We need the right half of a cover over the roll joint between a robot's elbow and forearm. It must come off with the forearm in place. Measure forward from the elbow block's front face, and sideways and up from the roll axis.

The block is 76 mm wide and high, round below, with upper corners of 15 mm radius. It has one M3 thread for you, 28.5 right and 28.5 up. Inside, a fixed gear of 70 mm diameter reaches 16 forward. A 70 mm flange turns between 21 and 31, with screw heads to 34. Beyond it the forearm's neck is 57.8 mm across and turns ±200°. A rib of the elbow runs 38.5 below the axis, from 0 to 8 forward.

The left half has its own screw and meets yours on the vertical plane through the axis; it will follow your seam. The forearm carries a zero dot on its right side that needs a partner. Indoor use, 150 a year.

One screw per half leaves the lower seam free to gape, so the shape has to hold it. At the bottom this half reaches 7 mm across the seam and ends in a hook, which the left half engages. The elbow's rib lies just beneath. The left half comes off first: you slide it about 5 mm forward and then sideways.

Sintered PA12 makes the hook and the tapering nose without a mould, which 150 a year would not repay. The wall is 2 mm. The cover is 40 mm long and keeps 0.6 mm round the turning flange and 1.8 mm round the neck.

The screw sits in a hollow 9 mm post in the upper corner, outside the gear, on a 2 mm floor. A cap closes the hole. Its pry notch opens toward the corner, where the seat's wall would otherwise run out thin. A 2 mm dot at axis height marks zero.

The model, in CadQuery:

```python
"""Right nose cover. In halves, so that it comes off with the forearm in place.

x points forward, y left and z up. The elbow block's front face is at x = 42, and the roll axis at y = 0, z = 50.
"""

import math
import cadquery as cq

CLEAR = 3.4
COUNTERBORE = 6
DRAFT = math.radians(1.2)
COVER_WALL, POST_D, POST_FLOOR, POST_ROOT = 2, 9, 2, (12, 3.5)
CAP_HEAD_D, CAP_SUNK = 7.4, 0.9

ELBOW_OFFSET = 50
BLOCK_HALF = 38
BLOCK_END = 42
NOSE_ROWS = [(57, 15), (66, 19), (75, 31)]  # x, corner radius
NOSE_END = 82
NOSE_MOUTH, NOSE_ROOM, NOSE_HOOK = 61.4, 71.2, 3.5  # the halves of the cover hook together above the elbow's rib
ELBOW_COVER_AT = 28.5
NOSE_CAPS = 66
NOSE_NOTCH, NOSE_NOTCH_ANGLE = (5.5, 8, 0.5), 45  # opens each cap's seat toward the corner, where its wall would run out thin
NOSE_DOT = (2, 0.8)  # diameter, depth


def across(x, y=0, z=ELBOW_OFFSET):
    return cq.Workplane("YZ", origin=(x, y, z))


def block_section(x, corner, grow):
    """The elbow's section: round below, two shoulders above, and a low ridge for draft."""
    e = BLOCK_HALF - corner
    shoulder = e * (1 - math.tan(DRAFT))
    half, r = BLOCK_HALF + grow, corner + grow
    dy, dz = r * math.sin(DRAFT), r * math.cos(DRAFT)
    middle = (math.pi / 2 - DRAFT) / 2
    my, mz = r * math.cos(middle), r * math.sin(middle)
    return (
        across(x)
        .moveTo(-half, 0)
        .threePointArc((0, -half), (half, 0))
        .lineTo(half, shoulder)
        .threePointArc((e + my, shoulder + mz), (e + dy, shoulder + dz))
        .lineTo(dy, e + dz)
        .threePointArc((0, e + r), (-dy, e + dz))
        .lineTo(-e - dy, shoulder + dz)
        .threePointArc((-e - my, shoulder + mz), (-half, shoulder))
        .close()
    )


def nose(grow):
    lip = NOSE_END - NOSE_ROWS[-1][0] + grow
    sections = [block_section(x, corner, grow) for x, corner in NOSE_ROWS]
    front = sections[-1].extrude(lip).faces(">X").edges().fillet(lip - 0.2)
    middle = cq.Solid.makeLoft([section.val() for section in sections])
    back = sections[0].extrude(BLOCK_END - NOSE_ROWS[0][0])
    return front.union(cq.Workplane(obj=middle)).union(back)


def nose_parting():
    """The room of the cover's right half, with the hook that reaches across the lower seam."""
    k = NOSE_HOOK
    size = 3 * BLOCK_HALF
    hook = (
        cq.Workplane("XY", origin=(BLOCK_END, 0, 0))
        .polyline([(0, -k), (k, -k), (k, k), (2 * k, k), (2 * k, 2 * k), (0, 2 * k)])
        .close()
        .extrude(ELBOW_OFFSET)
    )
    return (
        cq.Workplane("XY", origin=(BLOCK_END, -size / 2, ELBOW_OFFSET))
        .box(size, size, size)
        .union(hook)
    )


def seat(x):
    """A workplane on the screw's axis, facing forward."""
    return across(x, -ELBOW_COVER_AT, ELBOW_OFFSET + ELBOW_COVER_AT)


skin = nose(0)
cover = skin.cut(nose(-COVER_WALL))

# Hollow post from the cover's skin down to the face that it is screwed to, with a seat and a pry notch for its cap
cap = NOSE_CAPS - CAP_SUNK
post = seat(BLOCK_END).circle(POST_D / 2).extrude(40).intersect(skin)
root = seat(NOSE_CAPS - POST_ROOT[1]).circle(POST_ROOT[0] / 2).extrude(40).intersect(skin)
notch = (
    seat(cap - NOSE_NOTCH[2])
    .transformed(rotate=(0, 0, NOSE_NOTCH_ANGLE))
    .center(0, NOSE_NOTCH[1] / 2)
    .rect(NOSE_NOTCH[0], NOSE_NOTCH[1])
    .extrude(20)
)
cover = (
    cover.union(post)
    .union(root)
    .cut(seat(BLOCK_END + POST_FLOOR).circle(COUNTERBORE / 2).extrude(40))
    .cut(seat(BLOCK_END).circle(CLEAR / 2).extrude(POST_FLOOR))
    .cut(seat(cap).circle(CAP_HEAD_D / 2 + 0.1).extrude(20))
    .cut(notch)
)

# Two of these dots stand in line across a joint at its zero
dot = (
    cq.Workplane("XZ", origin=(NOSE_ROWS[1][0], -BLOCK_HALF, ELBOW_OFFSET))
    .circle(NOSE_DOT[0] / 2)
    .extrude(-NOSE_DOT[1])
)
mouth = across(NOSE_END).circle(NOSE_MOUTH / 2).extrude(-5)
room = across(BLOCK_END).circle(NOSE_ROOM / 2).extrude(NOSE_ROWS[-1][0] + 2 - BLOCK_END)

result = cover.cut(dot).cut(mouth).cut(room).intersect(nose_parting())
```
